Lower shell of a clear, pocket-sized camera ball that gets thrown. Datum: ball centre, z up.

- Upper half, at z = 0: outer radius 34 mm, with a rebate of radius 31.3 to 32.9, 2.6 mm deep. It has pilot holes for four 2.2 × 9.5 mm screws (4.2 mm heads) at radius 29.3, 45° + 90°, which need 6.5 mm of bite.
- Soft boot round the electronics: rests on an inner wall of radius 31.6. It forks round four columns on the screws' axes, 7 mm across at the seam.
- Charging socket: at x = 24, facing +x, behind an opening centred on y = 0, z = −10.7. The plug's body is 12.35 × 6.5 mm and must pass the wall.
- Bung for that opening: neck 13.1 × 12.1 mm, flange 15 × 14 × 0.8 mm, and a bead that grips behind 1.6 mm of wall. It should lie flush and come out with a fingernail.

The core hits the shell with up to 250 N. We make 10,000 a year.

Clear polycarbonate, moulded, with a 2.4 mm wall between the boot and the outside.

A lip 1.1 mm thick and 2.4 mm high stands in the upper half's rebate with 0.2 mm play and centres the two halves. The four columns are also the screw tunnels. Their 4.6 mm bores let the heads in from below and stop 3 mm under the seam, so 6.5 mm of each screw reaches the upper half. If the core throws its 250 N at the upper half, each screw pulls with about 63 N. A 3 mm floor under a 4.2 mm head then shears at less than 2 MPa.

The port is 13 × 12 mm, so the plug's body can enter. A recess 0.8 mm deep takes the bung's flange, and a notch at its side, 1.3 mm deep, lets a fingernail under it. The port faces sideways and needs the mould's only slide. The tunnels draw along the pole, where the sprue also sits.

The model, in build123d:

```python
"""Small lower half. Dome along -z, with four screw tunnels, which also key the boot, and the charging port."""

import math
from build123d import *

BORE_DRAFT = 0.6
BALL_R = 90
WALL = 2.5
ROOM_R = BALL_R - WALL
ROOT_R = ROOM_R + 1  # a larger ball's, only a default of seam_boss; this part's columns are rooted at SMALL_ROOT_R
SEAM_SCREW_R = 83
HOLE_22 = 2.4
SMALL_R, SMALL_WALL = 34, 2.4
SMALL_ROOM_R = SMALL_R - SMALL_WALL
SMALL_ROOT_R = SMALL_R - SMALL_WALL / 2
SMALL_LIP_WALL = 1.1
SMALL_LAP = 2.4
SMALL_SCREWS = 4
SMALL_SCREW_R = 29.3
SMALL_SCREW_START = 45
SMALL_TUNNEL_D, SMALL_TUNNEL_BORE, SMALL_TUNNEL_SEAT = 7, 4.6, 3
PORT, PORT_CORNER, PORT_Z = (13, 12), 2.5, -10.7  # takes a USB Type-C plug's 12.35 x 6.5 body, on the +x side
BUNG_FLANGE = 1
BUNG_SINK = 0.8
NAIL_NOTCH = 4


def slope(angle):
    return math.tan(math.radians(angle))


FLIP = Rot(180, 0, 0)


def peg(diameter, start, end, draft):
    """A round along z that has its diameter at start and grows by the draft toward end."""
    return ring((0, start), (diameter / 2, start), (diameter / 2 + abs(end - start) * slope(draft), end), (0, end))


def dome(outer, inner=0):
    """Half a ball above z = 0, hollow if it has an inner radius."""
    with BuildPart() as part:
        with BuildSketch(Plane.XZ):
            Circle(outer)
            if inner:
                Circle(inner, mode=Mode.SUBTRACT)
            Rectangle(outer, outer, align=Align.MIN, mode=Mode.INTERSECT)
        revolve(axis=Axis.Z)
    return part.part


def ring(*corners):
    """The body of revolution about z of an outline of (radius, z) corners."""
    with BuildPart() as part:
        with BuildSketch(Plane.XZ):
            Polygon(*corners, align=None)
        revolve(axis=Axis.Z)
    return part.part


def seam_boss(diameter, start, at=SEAM_SCREW_R, root_r=ROOT_R):
    """A drafted column at +x, webbed to the wall, from start up into the dome."""
    height = 0.7 * root_r
    root = diameter + 2 * height * slope(BORE_DRAFT)
    with BuildPart() as column:
        with BuildSketch():
            with Locations((at, 0)):
                Circle(root / 2)
                Rectangle(root + WALL, root, align=(Align.MIN, Align.CENTER))
        extrude(amount=height, taper=BORE_DRAFT)
    return (Pos(0, 0, start + height) * FLIP * column.part) & dome(root_r)


def small_lip(play):
    """The small ball's lip, standing on the seam; with play, the rebate for it."""
    inner, outer, top = SMALL_ROOM_R - 1.5 * play, SMALL_ROOM_R + SMALL_LIP_WALL + play, SMALL_LAP + play
    lean = top * slope(BORE_DRAFT)
    return ring((inner, 0), (outer, 0), (outer - lean, top - 0.3), (outer - 0.3, top), (inner + lean, top))


def port_layer(grow, inner, outer, size=PORT, aside=0):
    """The port's outline, grown by so much, drawn along x between two spheres about the small ball's centre."""
    with BuildPart() as part:
        with BuildSketch(Plane.YZ):
            with Locations((aside, PORT_Z)):
                RectangleRounded(size[0] + 2 * grow, size[1] + 2 * grow, PORT_CORNER + grow)
        extrude(amount=2 * SMALL_R)
        add(dome(outer, inner), rotation=(180, 0, 180), mode=Mode.INTERSECT)
    return part.part


def charging_port():
    """The opening, the recess for the bung's flange, and a notch for a fingernail."""
    far = 1.8 * SMALL_R
    with BuildPart() as part:
        add(port_layer(0, SMALL_ROOM_R - 1, far))
        add(port_layer(BUNG_FLANGE + 0.1, SMALL_R - BUNG_SINK, far))
        add(port_layer(-1, SMALL_R - 1.6 * BUNG_SINK, far, (NAIL_NOTCH + 2, NAIL_NOTCH + 4), PORT[0] / 2 + BUNG_FLANGE))
    return part.part


def small_tunnel():
    return FLIP * seam_boss(SMALL_TUNNEL_D, 0, SMALL_SCREW_R, SMALL_ROOT_R)


with BuildPart() as part:
    add(FLIP * dome(SMALL_R, SMALL_ROOM_R))
    add(small_lip(0))
    with PolarLocations(0, SMALL_SCREWS, SMALL_SCREW_START):
        add(small_tunnel())
    with PolarLocations(SMALL_SCREW_R, SMALL_SCREWS, SMALL_SCREW_START):
        add(peg(SMALL_TUNNEL_BORE, -SMALL_TUNNEL_SEAT, -SMALL_R, BORE_DRAFT), mode=Mode.SUBTRACT)
        add(peg(HOLE_22, -SMALL_TUNNEL_SEAT, 0, BORE_DRAFT), mode=Mode.SUBTRACT)
    add(charging_port(), mode=Mode.SUBTRACT)

result = part.part
```
